Please design the lower anchor for the gas spring that helps lift a mower's deck. One sits on each side rail, so 600 a year.

The rail is a steel tube 40 mm wide and 30 mm high, with a 2 mm wall. Its corners are rounded at 3 mm, so the top is flat over the middle 34 mm. The spring lies almost level along the rail and pushes with 150 N. Its eye is 16 mm in diameter and 19 mm wide, and turns a few degrees on a shoulder screw: 8 mm shoulder, 20 mm long, then 9 mm of M6 thread. The screw goes in from the machine's outer side. The eye's centre plane is 14 mm outboard of the rail's inner edge, and the eye must not touch the rail. A thin M6 nut, 3 mm high, can go on the inner side. Expect rain and vibration.

With only 150 N to hold, the eye's position settles the shape. I put the hole 12 mm above the rail, which leaves 4 mm under the 8 mm radius of the eye.

The lug is 4 mm S235 plate, laser cut and stood on edge along the rail's inner edge. Its outer face is then 10 mm from the eye's centre plane, just where the 20 mm shoulder ends. The hole is tapped M6 in a jig after cutting. Four millimetres holds four turns of thread, and the screw's remaining 5 mm takes the thin nut as a lock.

The foot is 28 mm long for the weld. Only the outer 1 mm of its thickness stands on the flat; the rest lies over the rail's rounded corner, so the inner weld must fill that gap, which is 3 mm at the edge. The outer weld is a fillet of at most 3 mm, to stay clear of the eye. The force acts 12 mm above the foot, a moment of only 1.8 N m. It also acts 12 mm outboard of the lug's middle, which twists the foot by another 1.8 N m. Each gives about 7 N/mm² in a single weld with a 2 mm throat. The top corners are rounded at 9 mm.

The model, in CadQuery:

```python
"""Strut lug, drawn lying flat: y is the height above the rail's top, x runs along the rail, z is the plate's thickness."""

import cadquery as cq

PLATE = 4
STRUT_LUG_H = 12

w = 28
reach = STRUT_LUG_H
r = 10
hole = 6
t = PLATE

result = (
    cq.Workplane("XY")
    .rect(w, reach + r)
    .extrude(t)
    .translate((0, (reach + r) / 2, 0))
    .edges("|Z and >Y")
    .fillet(r - 1)
    .cut(cq.Workplane("XY").center(0, reach).circle(hole / 2).extrude(t))
)
```
